We need a housing that carries a mower's drive wheel and holds its gear motor. Measure outward from the reducer's face.

- Reducer: 42 mm across, pilot ring 28 mm outside, 23 mm inside and 2 mm high, four M3 threads on a 35 mm circle.
- Body wall: outer face at 26 mm, hole 44.3 mm, four M4 threads on a 58 mm circle, turned 45 degrees from the reducer's.
- Shaft: comes with two 17 x 26 x 5 mm bearings pressed on, at 2.3 to 7.3 mm and 24 to 29 mm. It needs 0.3 mm of end float.
- Seal: 15 x 24 x 7 mm, outer face at 40 mm.
- The wheel's boss begins at 52 mm.

Loads are 200 N across the axle at 60 mm and 8 N m of motor reaction. Grass and dust lie outside. The shaft must go in with its bearings on. Two a year.

The shaft arrives with both bearings fitted, so the bore has to be open from the reducer's side. I turn the housing from 6061 bar and run one 26.01 mm bore to a shoulder at 29 mm. Spigot and bore are cut in one chucking, which keeps the axle true to the wall.

The outer rings slide in. They lie between the shoulder and the end of the reducer's pilot: 27.0 mm of room for 26.7 mm of bearings and collar gives the 0.3 mm float. The seal's 24 mm seat is smaller than the bearing bore and opens outward, so the seal goes in last.

A 68 x 6 mm flange takes the wall screws. The reducer's screws pass lengthwise through the 44 mm body, with 2.8 mm of metal on either side of each hole, or 1.8 mm on the inside at the reducer's pilot. At 8 N m they share 8 / 0.0175 = 457 N, or 114 N each. Outside the flange, a 28 mm nose leaves room for their heads.

CAD program (CadQuery, mm):

```python
"""Axle housing."""

import cadquery as cq

M3_CLEAR = 3.4
M4_CLEAR = 4.5
TUB_HALF = 146
GEAR_FACE = 120
GEAR_PILOT_D = 28
GEAR_PCD = 35
AXLE_BEARING = (17, 26, 5)  # 6803
AXLE_SEAL = (15, 24, 7)  # DIN 3760 A
AXLE_PLAY = 0.01
AXLE_SEATS = (2.3, 24)  # the bearings' places in the housing; they float 0.3 between its shoulder and the reducer's pilot
HOUSING_D = 44
HOUSING_L = 40
HOUSING_NOSE = 28
HOUSING_FLANGE, HOUSING_FLANGE_T, HOUSING_PCD = 68, 6, 58
HOUSING_SEAT = TUB_HALF - GEAR_FACE

HOUSING_OUTSIDE = [
    (HOUSING_D / 2 - 0.8, 0), (HOUSING_D / 2, 0.8), (HOUSING_D / 2, HOUSING_SEAT), (HOUSING_FLANGE / 2 - 0.5, HOUSING_SEAT),
    (HOUSING_FLANGE / 2, HOUSING_SEAT + 0.5), (HOUSING_FLANGE / 2, HOUSING_SEAT + HOUSING_FLANGE_T - 0.5),
    (HOUSING_FLANGE / 2 - 0.5, HOUSING_SEAT + HOUSING_FLANGE_T), (HOUSING_NOSE / 2, HOUSING_SEAT + HOUSING_FLANGE_T),
    (HOUSING_NOSE / 2, HOUSING_L - 0.5), (HOUSING_NOSE / 2 - 0.5, HOUSING_L),
]
HOUSING_BORE, HOUSING_SHOULDER = AXLE_BEARING[1] + AXLE_PLAY, AXLE_SEATS[1] + AXLE_BEARING[2]
HOUSING_INSIDE = [
    (GEAR_PILOT_D / 2 + 0.4, 0), (GEAR_PILOT_D / 2, 0.4), (GEAR_PILOT_D / 2, AXLE_SEATS[0]), (HOUSING_BORE / 2 + 0.3, AXLE_SEATS[0]), (HOUSING_BORE / 2, AXLE_SEATS[0] + 0.3),
    (HOUSING_BORE / 2, HOUSING_SHOULDER), (11, HOUSING_SHOULDER),
]
SEAL_SEAT = [(11, HOUSING_L - AXLE_SEAL[2]), (AXLE_SEAL[1] / 2, HOUSING_L - AXLE_SEAL[2]), (AXLE_SEAL[1] / 2, HOUSING_L - 1), (AXLE_SEAL[1] / 2 + 0.4, HOUSING_L)]

gear_holes = (
    cq.Workplane("XY")
    .polarArray(GEAR_PCD / 2, 0, 360, 4)
    .circle(M3_CLEAR / 2)
    .extrude(HOUSING_SEAT + HOUSING_FLANGE_T)
)
flange_holes = (
    cq.Workplane("XY")
    .polarArray(HOUSING_PCD / 2, 45, 360, 4)
    .circle(M4_CLEAR / 2)
    .extrude(HOUSING_L)
)

result = (
    cq.Workplane("XZ")
    .polyline(HOUSING_OUTSIDE + (HOUSING_INSIDE + SEAL_SEAT)[::-1])
    .close()
    .revolve(360, (0, 0, 0), (0, 1, 0))
    .cut(gear_holes)
    .cut(flange_holes)
)
```
